Design the thumb grip of a pair of cloth shears, with an opening of at least 28 x 22 mm centred about 96 mm from the pivot, full and smooth on both faces and free of sink marks without hand finishing. Measured from the middle of the grip's front end, level with the inner face of the steel plate, with x toward the thumb and z toward the outer side, the pivot is at x = -35, y = -1.5 mm; a steel tang with its plate from z = 0 to 2.66 mm reaches x = 29 mm, widens from 10 to 17 mm, has a low flange down to z = -2.1 mm on its +y side, and has 3.3 mm holes at (11, -0.7) and (22, -0.9). The fingers' grip, whose mid-plane is at z = -2.6 mm, arrives at the end of the stroke along the line from (57, -26) to (68, -29) and must be stopped there with 130 N, while the thumb may push with 150 N; 50,000 are made a year.

The grip must hold a short tang without play, so I mould it round the steel in PA6-GF30. The resin runs through both holes and locks it lengthways.

The loop gives a 32 x 26 mm opening with flared edges. It leans 2.5 degrees, which brings its parting plane to the fingers' mid-plane about 60 mm from the front end (60 x tan 2.5 = 2.6 mm).

A full section is 10 to 14 mm thick and would sink in one shot. A slot, 2 mm wide at its floor and drafted 1.5 degrees, therefore runs round the loop from the back (-z), clear of the tang; a second shot of the same resin closes it flush.

A lug on the outside carries a flat along the stop line, so that the 130 N lands on a face and not on a rounded crown. It reaches 4 mm to the front and 1.5 mm to the back of the parting plane. At 5.5 mm of solid resin it is a place to watch for sink. So is the web between the slot and the opening, at the neck, which is up to about 7 mm thick.

The model, in CadQuery:

```python
"""Thumb handle."""

from math import atan2, cos, radians, sin, tan
import cadquery as cq

STRIP = 2.66  # stock thickness
TIP, CORNER_R = 95, 2
HEEL = (-15, -11)  # where the blunt back ends
FOLD_R, FOLD_X, FOLD_Y = 750, 62, 8.2  # the flange rises from a bow with this radius and apex
KNEE = -8  # where that bow ends
BEND_R, BEND_ANGLE = 1.6, 80  # tight for this steel: turned up in two draws with an anneal between
HEEL_H = 4.8  # the low flange behind the pivot
THUMB_CRANK = (16, -35)
THUMB_TANG = 46
THUMB_BACK = (-35, 10.5), (-62.5, 17.5)  # corners of the tang
KEY_D = 3.3  # holes that key the handles to the tangs
THUMB_KEYS = [(-42.5, 18), (-53, 22)]
THUMB_SEAT, THUMB_TURN = (-32, 14.5, STRIP), 22  # on its blade
TILT = 2.5  # each handle leans from its own plate toward the middle, so that the loops meet
DRAFT, NECK_R = 1.5, 0.8
LUG = (59.5, -19), (57.3, -26), (68, -29.4), (76.5, -22), (85, -7), (70, -18)  # the closing stop, flat on the finger loop once the tips have crossed
LUG_FRONT, LUG_BACK, LUG_R = 4, 1.5, 1
THUMB_LOOP = [
    (57.5, 20.5, 56.5, 11.5, 6.5, 3.5, 3, 6.5, 2, 2),
    (32.5, 12, 49.5, 8.5, 7, 2.5, 8, 5.5, 2, 2.5),
    (15, 10, 46, 5.5, 6.5, 2.5, 18, 4.5, 2.5, 3),
    (0.5, 9, 44.5, 2.5, 6.5, 3, 23, 4, 2.5, 3),
    (-17.5, 7, 44.5, -0.5, 6.5, 3.5, 25, 4, 2.5, 3),
    (-17, -8, 45, -3, 6.5, 3, 25, 4, 2.5, 3),
    (0, -9, 46, -5.5, 6.5, 3, 23, 4, 2.5, 3),
    (14, -9.5, 48, -8, 6.5, 2.5, 18, 4.5, 2.5, 3),
    (28.5, -11, 51.5, -11, 7, 1.5, 10, 5, 2, 2.5),
    (44, -15, 56.5, -14, 7, 1.5, 4.5, 6, 2, 2),
    (62, -24.5, 62.5, -15, 6.5, 4, 3, 7, 2, 2.5),
    (74.5, -22.5, 69.5, -13.5, 6.5, 6, 3, 7.5, 2.5, 3.5),
    (87, -10.5, 75, -7, 6, 8, 3, 7.5, 3, 4.5),
    (90.5, 4, 77, 0, 6, 9, 3, 7.5, 3, 5),
    (84, 17, 75.5, 8, 6, 8, 3, 7.5, 3, 4.5),
    (71.5, 23, 67.5, 13, 6.5, 5, 3.5, 7.5, 2.5, 3),
]
CORE_W, CORE_H, CORE_R = 2, 12, 0.8
THUMB_CORE = 1.5, [(33.5, 6), (33, 0), (35.5, -7.5), (50, -14.5), (65, -19), (77, -12.5), (82.5, -1.5), (79.5, 11), (69, 17),
                   (53, 14.5), (36.5, 9)]


def bow(x):
    return FOLD_Y - (x - FOLD_X) ** 2 / (2 * FOLD_R)


def tang_line():
    """Start and direction of the fold's straight run, behind the bow and the crank."""
    fold = cq.Edge.makeSpline([cq.Vector(x, bow(x)) for x in (TIP, (TIP + KNEE) / 2, KNEE)])
    heading = fold.tangentAt(1)
    angle = atan2(heading.y, heading.x)
    radius, turn = THUMB_CRANK[0], radians(THUMB_CRANK[1])
    chord = 2 * radius * sin(abs(turn) / 2)
    start = cq.Vector(KNEE, bow(KNEE)) + cq.Vector(cos(angle + turn / 2), sin(angle + turn / 2)) * chord
    return start, cq.Vector(cos(angle + turn), sin(angle + turn))


def make_thumb_tang():
    """The part of the blade that the handle holds, in the blade's frame."""
    start, along = tang_line()
    end = start + along * THUMB_TANG
    part = (
        cq.Workplane("XY")
        .polyline([start, end, THUMB_BACK[1], THUMB_BACK[0], HEEL])
        .close()
        .pushPoints(THUMB_KEYS)
        .circle(KEY_D / 2)
        .extrude(STRIP)
    )
    for x, y in THUMB_BACK:
        part = part.edges(cq.selectors.NearestToPointSelector((x, y, STRIP / 2))).fillet(CORNER_R)

    def bend(radius, angle):
        return radius * sin(radians(angle)), STRIP + BEND_R - radius * cos(radians(angle))

    def top(point):
        return point[0] + (HEEL_H - point[1]) / tan(radians(BEND_ANGLE)), HEEL_H

    outer, inner = bend(BEND_R + STRIP, BEND_ANGLE), bend(BEND_R, BEND_ANGLE)
    flange = (
        cq.Workplane(cq.Plane(end, along.cross(cq.Vector(0, 0, 1)), along * -1))
        .moveTo(0, 0)
        .threePointArc(bend(BEND_R + STRIP, BEND_ANGLE / 2), outer)
        .lineTo(*top(outer))
        .lineTo(*top(inner))
        .lineTo(*inner)
        .threePointArc(bend(BEND_R, BEND_ANGLE / 2), (0, STRIP))
        .close()
        .extrude(THUMB_TANG)
    )
    return part.union(flange)


def half_section(out, inward, hole, side, height, shoulder, flare):
    """Control points from the outer parting line over wall, shoulder, crown and flare to the hole's waist."""
    up, lean = cq.Vector(0, 0, side), tan(radians(DRAFT))
    out_h, hole_h = height - side * out.z, height - side * hole.z
    rim = out + up * out_h + inward * shoulder
    outward = (rim - hole - up * hole_h).normalized()
    mouth = hole + up * hole_h + outward * flare
    wall = out + (up + inward * lean) * max(0.8 * out_h - shoulder / 2, out_h / 4)
    throat = hole + (up + outward * lean) * max(0.8 * hole_h - flare / 2, hole_h / 4)
    flat = (rim - mouth).Length / 10
    return [out, wall, rim, rim + (inward - outward) * flat, mouth + outward * flat, mouth, throat, hole]


def section_edge(p):
    """The uniform cubic B-spline with these eight control points, drawn through its knots."""
    points = [
        p[0],
        p[1] * (1 / 4) + p[2] * (7 / 12) + p[3] * (1 / 6),
        p[2] * (1 / 6) + p[3] * (2 / 3) + p[4] * (1 / 6),
        p[3] * (1 / 6) + p[4] * (2 / 3) + p[5] * (1 / 6),
        p[4] * (1 / 6) + p[5] * (7 / 12) + p[6] * (1 / 4),
        p[7],
    ]
    tangents = [(p[1] - p[0]) * 3, (p[7] - p[6]) * 3]
    return cq.Edge.makeSpline(points, tangents=tangents, parameters=[0, 1, 2, 3, 4, 5], scale=False)


def loop(rows, slope):
    """Neck and loop as one closed loft, through four blended sections to a row."""
    nets = []
    for before, row, after in zip(rows[-1:] + rows, rows, rows[1:] + rows):
        out, hole = (cq.Vector(x, y, x * slope) for x, y in (row[:2], row[2:4]))
        inward = cq.Vector(before[1] - after[1], after[0] - before[0], 0).normalized()
        nets.append(half_section(out, inward, hole, 1, *row[4:7]) + half_section(out, inward, hole, -1, *row[7:])[::-1])
    sections = []
    for k in range(len(rows)):
        for t in (0, 0.25, 0.5, 0.75):
            blend = (1 - t) ** 3, 3 * t**3 - 6 * t**2 + 4, 3 * (t + t**2 - t**3) + 1, t**3  # cubic B-spline
            net = [sum((nets[k + j - 3][i] * (w / 6) for j, w in enumerate(blend)), cq.Vector()) for i in range(16)]
            sections.append(cq.Wire.assembleEdges([section_edge(half) for half in (net[:8], net[8:])]))
    return cq.Solid.makeLoft([*sections, sections[0]])


def core(floor, line):
    spine = cq.Wire.assembleEdges([cq.Edge.makeSpline([cq.Vector(x, y) for x, y in line])])
    slots = [
        spine.offset2D(CORE_W / 2 + depth * tan(radians(DRAFT)))[0].moved(cq.Location((0, 0, floor - depth)))
        for depth in (0, CORE_H)
    ]
    return cq.Workplane(obj=cq.Solid.makeLoft(slots, True)).faces(">Z").edges().fillet(CORE_R)


def make_lug():
    outline = (
        cq.Sketch()
        .segment(LUG[4], LUG[5])
        .segment(LUG[5], LUG[0])
        .segment(LUG[0], LUG[1])
        .segment(LUG[1], LUG[2])
        .arc(LUG[2], LUG[3], LUG[4])
        .assemble()
        .vertices()
        .fillet(CORNER_R)
        .reset()
    )
    front = cq.Workplane("XY").placeSketch(outline).extrude(LUG_FRONT, taper=DRAFT)
    back = cq.Workplane("XY").placeSketch(outline).extrude(-LUG_BACK, taper=DRAFT)
    return front.union(back).faces("|Z").edges().fillet(LUG_R).rotate((0, 0, 0), (0, 1, 0), TILT)


def touches(edge, *bodies):
    """Whether the middle of an edge lies on all the bodies."""
    middle = cq.Vertex.makeVertex(*edge.positionAt(0.5).toTuple())
    return all(middle.distance(body) < 1e-3 for body in bodies)


def thumb_grip():
    """The handle's outer form, which both shots together fill."""
    body = (
        cq.Workplane(obj=loop(THUMB_LOOP, -tan(radians(TILT))))
        .cut(cq.Workplane("YZ").rect(100, 100).extrude(-50))
        .faces("<X")
        .edges()
        .fillet(NECK_R)
    )
    lug = make_lug()
    return body.union(lug).edges().filter(lambda e: touches(e, lug.val(), body.val())).fillet(LUG_R)


tang = (
    make_thumb_tang()
    .translate(tuple(-c for c in THUMB_SEAT))
    .rotate((0, 0, 0), (0, 1, 0), 180)
    .rotate((0, 0, 0), (0, 0, 1), -THUMB_TURN)
)
result = thumb_grip().cut(core(*THUMB_CORE)).cut(tang)
```
